Two toroidal transformers, 260 mm across and 17.5 kg each, are bolted through the 1.2 mm floor of a rack unit. The floor needs help to carry them, and the outlets at the rear need backing.

Datum: floor's top face, mid-width, outlet panel's inner face; y runs forward. Toroid centres are at (-75, 199.8) and (75, 419.8). At each the floor rises in a boss, 33.4 mm across at its foot and 4.7 high. Rubber pads of 150 mm lie under the toroids.

Six duplex outlets, 22 mm deep and 68 high, are centred at z 43.3 and x -183.8, -144.1, -87.5, -47.8, -4 and 52.8. Each takes one plug 19.45 mm above its middle and one as far below. A plug pushes with 120 N. A component on the floor reaches y 54.8. The side walls are 429.6 mm apart; the front wall is at y 563.6. Two fans on it reach back to y 538.6, with their undersides at z 18.6. 2,000 a year.

One piece can do both jobs, because the toroids' clamps already hold it down. I laser-cut it from 3 mm galvanised steel and bend it. It covers 422 x 495 mm of floor, starting at y 59.8, just clear of the component there. Upturned edges, 22 mm high at the rear and 18 at the front, stiffen it across. Two 36 mm holes pass the floor's bosses.

From the rear edge six fingers, 20 mm wide above a wider foot, rise to the outlets' middles and bend toward them, ending 0.5 mm short. The outlets then go in without force, and lean on the fingers when pushed. But the 36 mm holes leave 1.3 mm of play all round the bosses, enough to lose that gap, so a gauge on the outlet panel's seat holds the fingers' ends at y 22.5 while the toroids are clamped.

The finger is weakest where it leaves the edge, 22.8 mm below the push. A plug enters 19.45 mm off the outlet's middle and tips it about its far end, 34 mm from the middle, so the finger can take 120 x (34 + 19.45) / 34 = 189 N. At 20 mm wide its section modulus is 20 x 3² / 6 = 30 mm³, so 189 N gives 143 MPa, just over the 140 MPa or so at which mild sheet yields. Each finger therefore has a foot 30 mm wide and 10 high, which brings the stress down to 96 MPa. The foot ends 12.8 mm below the push, where the narrower finger bears 189 x 12.8 / 30 = 81 MPa. From there on it stays 20 mm wide, to leave room for the outlets' leads beside it.

The model, in FreeCAD:

```python
"""Toroid plate. The brief's datum lies at (0, 90.2, 267.4) here."""

import math

import FreeCAD as App
import Part
from FreeCAD import Vector

T = 1.2
FRONT = 655
TX_Y = 89
U = 44.45
U_GAP = 1.8
TOP_Z = 7 * U - U_GAP / 2  # middle of the unit's front, 2U high
TX_LOW = TOP_Z - U + 0.4  # the transformer's floor lies within its own 2U
TX_MID = 310.7
DUPLEX_X = (-183.8, -144.1, -87.5, -47.8, -4, 52.8)
TOROIDS = [(-75, 290), (75, 510)]
PAD_BORE = 36
BED_T, BED_HALF, BED_Y, BED_FLANGE, FINGER_W = 3, 211, (150, FRONT - 10), (22, 18), 20  # the toroids' plate
FOOT_W, FOOT_H = 30, 10  # each finger is wider where a plug's push bends it most
DUPLEX_D = 22

(near, far), z = BED_Y, TX_LOW + T
rim, back = z + BED_FLANGE[0], TX_Y + T + DUPLEX_D + 0.5
inner, outer = BED_T, 2 * BED_T  # bend radii


def lines(*points):
    """Edges through (y, z) points."""
    ends = [Vector(0, y, z) for y, z in points]
    return [Part.makeLine(a, b) for a, b in zip(ends, ends[1:])]


def bend(y, z, radius, side_y, side_z):
    """Quarter arc about (y, z), in the quadrant given by the signs of its sides."""
    d = radius * math.sqrt(0.5)
    arc = Part.Arc(
        Vector(0, y + side_y * radius, z),
        Vector(0, y + side_y * d, z + side_z * d),
        Vector(0, y, z + side_z * radius),
    )
    return [arc.toShape()]


def sheet(edges, width):
    """Solid of a closed profile, centred on x = 0."""
    face = Part.Face(Part.Wire(edges))
    return face.translated(Vector(-width / 2, 0, 0)).extrude(Vector(width, 0, 0))


# plate with a flange up at each end
bed = sheet(
    lines((near + BED_T, z + outer), (near + BED_T, rim), (near, rim), (near, z + outer))
    + bend(near + outer, z + outer, outer, -1, -1)
    + lines((near + outer, z), (far - outer, z))
    + bend(far - outer, z + outer, outer, 1, -1)
    + lines(
        (far, z + outer),
        (far, z + BED_FLANGE[1]),
        (far - BED_T, z + BED_FLANGE[1]),
        (far - BED_T, z + outer),
    )
    + bend(far - outer, z + outer, inner, 1, -1)
    + lines((far - outer, z + BED_T), (near + outer, z + BED_T))
    + bend(near + outer, z + outer, inner, -1, -1),
    2 * BED_HALF,
)

# fingers rise from the near flange and bend back
finger = sheet(
    lines(
        (near - inner, TX_MID + BED_T),
        (back, TX_MID + BED_T),
        (back, TX_MID),
        (near - inner, TX_MID),
    )
    + bend(near - inner, TX_MID - inner, inner, 1, 1)
    + lines(
        (near, TX_MID - inner),
        (near, rim),
        (near + BED_T, rim),
        (near + BED_T, TX_MID - inner),
    )
    + bend(near - inner, TX_MID - inner, outer, 1, 1),
    FINGER_W,
)
foot = Part.makeBox(FOOT_W, BED_T, FOOT_H, Vector(-FOOT_W / 2, near, rim))
finger = finger.fuse(foot)
bed = bed.multiFuse([finger.translated(Vector(x, 0, 0)) for x in DUPLEX_X])

# bores under the toroids
bores = [Part.makeCylinder(PAD_BORE / 2, BED_T, Vector(x, y, z)) for x, y in TOROIDS]

result = bed.cut(bores).removeSplitter()
Part.show(result)
```
